Each track frame of a robot hangs on three square tubes, 40 × 40 × 3 mm. This part joins one tube's end to the flat hull wall, and it must come off again. The datum is the tube's axis where it meets the wall. Two M12 × 20 bolts come from inside the hull at 42 mm to the left and right of the axis; seal, backing plate and wall use up 8 mm of their length. The track runs 20 mm from the wall, so only the tube may stand further out.

Worst case: the whole laden robot, 3.5 kN, rests on one tube, 133 mm out from the wall. Mud, water and stones. We build 300 a year.

With 12 mm of bolt left beyond the wall, a 12 mm plate uses all of it and gives the M12 thread one diameter of grip. Tapping the flange itself means nothing has to be held outside while the bolts are tightened from within.

The load makes 3.5 kN × 133 mm = 466 N m. The plate is 54 mm high, so it pivots on an edge 27 mm from the bolts, and each bolt pulls 8.6 kN. Between bolt and tube side there are 22 mm: 8.6 kN × 22 mm on a 54 × 12 mm section is about 146 MPa, safe in S235.

The length of 120 mm leaves 18 mm beyond each bolt centre. The blank is laser-cut with 6 mm corners. The threads are cut after the tube is welded on, so that heat does not shift them.

CAD program (FreeCAD, mm):

```python
"""Outrigger flange."""

import FreeCAD as App
import Part
from FreeCAD import Vector

FLANGE_L = 120
FLANGE_W = 50
FLANGE_T = 12
FLANGE_BOLTS = 84
length = FLANGE_L
width = FLANGE_W + 4
t = FLANGE_T
holes = [(e * FLANGE_BOLTS / 2, 0) for e in (-1, 1)]
d = 12
corner = 6

bar = Part.makeBox(length, width, t, Vector(-length / 2, -width / 2, 0))
uprights = [e for e in bar.Edges if e.BoundBox.ZLength > t / 2]
bar = bar.makeFillet(corner, uprights)
for x, y in holes:
    bar = bar.cut(Part.makeCylinder(d / 2, t + 2, Vector(x, y, -1)))

result = bar
Part.show(result)
```
